A 25 mm ram leaves the bottom of a torch lifter through this part, which holds its bearing bush and felt wiper in line and takes 39 N m of tilt when an offset torch is driven into the plate, or 390 N downward at the lower end stop. From the ram axis and the underside of the 6 mm thick floor, there are a 34 mm hole, M3 threads on a 40 mm circle at 60, 180 and 300 degrees from the rear, and a guide rod's fastening that leaves 24.5 mm of radius free. The bush is 29.06 mm across and 40 mm long, with a rim 31.5 mm across and 1.5 mm thick whose top must lie at 37.5 mm; the wiper below it is 29 mm across and 3 mm thick, a torch clamp comes up to -9 mm, and the yearly number is 1,500.

The flange's upper face, drawn against the floor, and the bush seat decide how straight the ram runs, for the spigot has play in its hole. Face, spigot and seat are therefore turned in one chucking, from 6061-T6 bar. The three screw holes follow on the mill.

A neck carries the bush up into the box to 36 mm, where the bush's rim rests on its end. The stop load then goes through the rim and not through the press fit. The neck is 33.5 mm across, with 2.25 mm of wall round the 29 mm seat, so 39 N m stresses it to at most 24 MPa.

The spigot is 33.92 mm. Pressing in the bush swells it by up to 0.04 mm, so it still enters the 34 mm hole.

Outside, the flange is 48 mm across, inside the free radius, and 7 mm thick, clear of the clamp. Its screw heads are sunk 3.5 mm. A lip 1.5 mm thick with a 25.6 mm mouth shuts in the wiper without touching the ram.

The model, in build123d:

```python
"""Ram flange."""

from math import cos, radians, sin
from build123d import *

STROKE = 100
OVERTRAVEL = 2  # from each limit switch to its hard stop
LEAD_IN, CONE_L = 0.5, 1
M3_CLEAR = 3.4
WALL = 6
RAM_TOP = 141.5
BLOCK_SKIRT = 2
BLOCK_Z = RAM_TOP - BLOCK_SKIRT
FLANGE_D, FLANGE_H = 48, 7
FLANGE_SEAT, FLANGE_PLAY, FLANGE_NECK_D, FLANGE_PCD = 34, 0.08, 33.5, 40  # the pressed bush swells the spigot by 0.04 at most
FLANGE_HOLES = [(FLANGE_PCD / 2 * cos(radians(a)), FLANGE_PCD / 2 * sin(radians(a))) for a in (60, 180, 300)]
FLANGE_SINK_D, FLANGE_SINK, FLANGE_MOUTH, FLANGE_LIP = 6, 3.5, 25.6, 1.5
BUSH_SEAT = 29
BUSH_RIM_H = 1.5
BUSH_TOP = BLOCK_Z - STROKE - OVERTRAVEL  # the lower hard stop
FLANGE_TOP = BUSH_TOP - BUSH_RIM_H
WIPER_Z = FLANGE_LIP - FLANGE_H


def half_section(*corners):
    """The section of a turned piece, from (diameter, height) corners."""
    with BuildSketch(Plane.XZ) as section:
        Polygon(*[(d / 2, z) for d, z in corners], align=None)
    return section.sketch


def disc(d, z=0, bore=0):
    with BuildSketch(Plane.XY.offset(z)) as face:
        Circle(d / 2)
        if bore:
            Circle(bore / 2, mode=Mode.SUBTRACT)
    return face.sketch


spigot = FLANGE_SEAT - FLANGE_PLAY
with BuildPart() as flange:
    extrude(disc(FLANGE_D, bore=FLANGE_MOUTH), -FLANGE_H)
    # The spigot, its lead-in, and the neck that carries the bush up into the box
    revolve(half_section((0, 0), (spigot, 0), (spigot, WALL), (FLANGE_NECK_D, WALL + CONE_L), (FLANGE_NECK_D, FLANGE_TOP), (0, FLANGE_TOP)), Axis.Z)
    extrude(disc(BUSH_SEAT, WIPER_Z), FLANGE_TOP - WIPER_Z, mode=Mode.SUBTRACT)
    rims = flange.edges().group_by(Axis.Z)
    chamfer([rims[0].sort_by(SortBy.RADIUS)[-1], *rims[-1]], LEAD_IN)
    with Locations(*[Location((x, y, -FLANGE_H), (180, 0, 0)) for x, y in FLANGE_HOLES]):
        CounterBoreHole(M3_CLEAR / 2, FLANGE_SINK_D / 2, FLANGE_SINK)

result = flange.part
```
